Under the rear half of a delivery robot, this part carries two servo drives (420 g each), a laser scanner (800 g) and the two rear feet of each side guard rail; 100 are needed a year, and the empty robot has to stay light. With x measured back from the front pair of posts and y from the centreline, it hangs by M6 screws on posts at (0, ±112) and (290, ±55) that end 44 mm above the floor; the drives centre on (170, ±42) with M4 screws 122 x 60 apart, the scanner on (343, 0) with M4 screws from below, 56 x 56 apart, and the rail feet take M5 screws at (-80, ±232) and (180, ±232), each with up to 300 N of sideways push 46 mm higher up. Castors at (288, ±165) sweep a radius of 90 mm and shift 4 mm as the suspension moves, 200 mm tyres turn on an axle at x = -205, and 30 mm must stay free above the floor.

Everything bolts to one level, so a flat plate does the job without folds. I laser-cut it from 5 mm 5052 and anodise it. It weighs about 2.3 kg, where steel of that thickness would weigh 6.7 kg. The 5 mm also holds the M4 and M5 threads directly, so the drives and rail feet need no nuts underneath.

The outline follows the neighbours. The front part is 484 mm wide to reach under the rail feet, and starts 102 mm ahead of the front posts, behind the tyres. Further back, a tail 164 mm wide runs between the castors to the scanner. Two round cuts of 99 mm radius leave the castors 5 mm beyond their sweep and shift.

A push on one rail foot brings 300 x 46 = 14 N m into the wing, which is 66 MPa even if only a 50 mm strip of it helps. With 3.3 mm screw heads below, about 36 mm stays free above the floor.

The part in FreeCAD (millimetres):

```python
"""Power plate. Its wings carry the skirt rails; its tail runs between the rear castors to the scanner.

The front pair of posts is at x = 440 here, and the plate's underside lies on z = 0.
"""

import FreeCAD as App
import Part
from FreeCAD import Vector

SIDES = (-1, 1)
SKIRT_RAIL_X = 360
RAIL_FOOT_XS = (-260, 0, 260)
RAIL_SCREW_Y = 232
AXLE_X = 235
DECK_T = 5
CASTOR_XS, CASTOR_YS, CASTOR_ROOM = (-176, 728), (136, 165), 198  # front and rear, and the room that a rear one swivels in
CROSS_XS = (AXLE_X, 440, 730, CASTOR_XS[0])
BOX_HALF = 242
POWER_PLATE_XS, PLATE_TAIL_W = (338, 640, 820), 164  # front, shoulder and tail
HANGER_YS = (112, 55)
DRIVE_X, DRIVE_Y, REAR_SCANNER_X = 610, 42, 783
SCANNER_SCREWS = (56, 56)
SERVO_DRIVE = dict(holes=[(x, y) for x in (-61, 61) for y in (-30, 30)])


def grid(pitch_x, pitch_y):
    return [(a * pitch_x / 2, b * pitch_y / 2) for a in SIDES for b in SIDES]


def bore(shape, d, start, end, points):
    """Holes along z, between two heights."""
    return shape.cut([Part.makeCylinder(d / 2, end - start, Vector(x, y, start)) for x, y in points])


def rounded(x0, x1, width, r):
    """A plate centred on y = 0, with rounded corners."""
    box = Part.makeBox(x1 - x0, width, DECK_T, Vector(x0, -width / 2, 0))
    return box.makeFillet(r, [e for e in box.Edges if e.BoundBox.ZLength > DECK_T / 2])


RAIL_HOLES = [(x, RAIL_SCREW_Y) for x in RAIL_FOOT_XS]
HANGERS = [(x, s * y) for x, y in zip(CROSS_XS[1:], HANGER_YS) for s in SIDES]
RAIL_SCREWS = [(SKIRT_RAIL_X + x, s * y) for x, y in RAIL_HOLES for s in SIDES]  # the first pair is in the battery box, the others in the power plate
DRIVES = [(DRIVE_X, s * DRIVE_Y) for s in SIDES]
REAR_SCANNER_AT = (REAR_SCANNER_X, 0)


def spots(places, holes):
    """Each hole of a pattern at each place."""
    return [(x + u, y + v) for x, y in places for u, v in holes]


front, shoulder, tail = POWER_PLATE_XS
power_plate = rounded(front, shoulder, 2 * BOX_HALF, 6)
power_plate = power_plate.fuse(rounded(front, tail, PLATE_TAIL_W, 10)).removeSplitter()
power_plate = bore(power_plate, CASTOR_ROOM, 0, DECK_T, [(CASTOR_XS[1], s * CASTOR_YS[1]) for s in SIDES])
power_plate = bore(power_plate, 7, 0, DECK_T, HANGERS)
power_plate = bore(power_plate, 5, 0, DECK_T, RAIL_SCREWS[2:])
power_plate = bore(power_plate, 4.8, 0, DECK_T, spots([REAR_SCANNER_AT], grid(*SCANNER_SCREWS)))
power_plate = bore(power_plate, 4, 0, DECK_T, spots(DRIVES, SERVO_DRIVE["holes"]))

result = power_plate
Part.show(result)
```
